A cable chain lies behind a gantry beam and rolls out as the carriage travels. Its lower run needs something to lie on.

Measure from the leftmost of the beam's M6 threads (x, z) and from the beam's rear face (y, rearward).

- Threads in the beam: x = 0, 450 and 900, all at z = 0.
- Chain: 76 wide, 56 high. The lower run's axis is at y = 60, z = -133.
- The loop reaches x = -5 at its furthest. The fixed end's bracket starts at x = 942.
- Two M6 screws hold the chain's end to that bracket. Their heads, 10 across, reach back to x = 930 at y = 60; the lower one is at z = -169.
- The carriage's bracket for the chain sweeps past from y = 20 outward, down to z = -11.
- Load: chain and cables, under 50 N.
- Hands and cables touch the edges.
- Indoors, dusty; 120 a year.

A light load over a long run suits a folded channel. It is 3 mm DC01, laser-cut, bent twice and powder coated, 955 mm long. It starts 25 mm beyond the loop's furthest point and ends at x = 925, 17 mm short of the bracket. The head of the chain's lower screw sets that end: it reaches back to x = 930 at the floor's height, so a tray 5 mm longer would touch it, with no gap for tolerances.

The tall side, 180.5 mm, lies flat on the beam and hangs from three screws in 6.6 mm holes, 15 mm below its top edge. Being only 3 mm thick, it stays clear of the carriage's bracket at y = 20.

The floor is 108 mm wide outside and 102 mm inside, so the 76 mm chain has 19 mm toward the beam and 7 mm outward. The outer side is 45 mm high. It rises past the chain's axis, which keeps the chain in, and stays far below the moving bracket.

The cut edges round the sheet are broken 0.3 mm.

The part in CadQuery (millimetres):

```python
"""Chain tray. A channel that hangs from the beam's rear face by its tall side.

The tray's x = 0 is the beam's middle, 830 to the right of the leftmost thread; y = 0 is the beam's rear face,
and z = 0 is the tray's underside, 165.5 below the threads.
"""

import cadquery as cq

CLEARANCE = {3: 3.4, 4: 4.5, 6: 6.6, 8: 9, 10: 11}
EDGE_BREAK = 0.3  # on the cut edges that a hand or a cable meets
ROW_X, ROW_Z = [-830 + 450 * k for k in range(5)], -142
LINK_H = 56
X_CHAIN_Z = -275
SHEET = 3
TRAY_FROM, TRAY_TO, TRAY_W, TRAY_H = -860, 95, 108, 45  # ends 5 short of the head of the chain's lower screw

TRAY_Z = X_CHAIN_Z - LINK_H / 2 - 1.5 - SHEET


def cut_edges(sheet):
    """Both edges of a bent sheet's rim, whose faces are one thickness wide."""
    def across(edge):
        return abs(edge.Length() - SHEET) < 0.01

    return [edge for face in sheet.faces().vals() if any(map(across, face.Edges())) for edge in face.Edges() if not across(edge)]


def channel(plane, t, width, first, last):
    """A bent sheet's section; its bends have one thickness of radius."""
    bend = 2 * t  # outer radius
    return (
        plane.moveTo(0, first)
        .lineTo(0, bend)
        .tangentArcPoint((bend, 0), relative=False)
        .lineTo(width - bend, 0)
        .tangentArcPoint((width, bend), relative=False)
        .lineTo(width, last)
        .lineTo(width - t, last)
        .lineTo(width - t, bend)
        .tangentArcPoint((width - bend, t), relative=False)
        .lineTo(bend, t)
        .tangentArcPoint((t, bend), relative=False)
        .lineTo(t, first)
        .close()
    )


tray = channel(cq.Workplane("YZ", origin=(TRAY_FROM, 0, 0)), SHEET, TRAY_W, ROW_Z - TRAY_Z + 15, TRAY_H).extrude(TRAY_TO - TRAY_FROM)
tray = tray.newObject(cut_edges(tray)).chamfer(EDGE_BREAK)

holes = (
    cq.Workplane("XZ")
    .pushPoints([(x, ROW_Z - TRAY_Z) for x in ROW_X if x < TRAY_TO])
    .circle(CLEARANCE[6] / 2)
    .extrude(-SHEET)
)

result = tray.cut(holes)
```
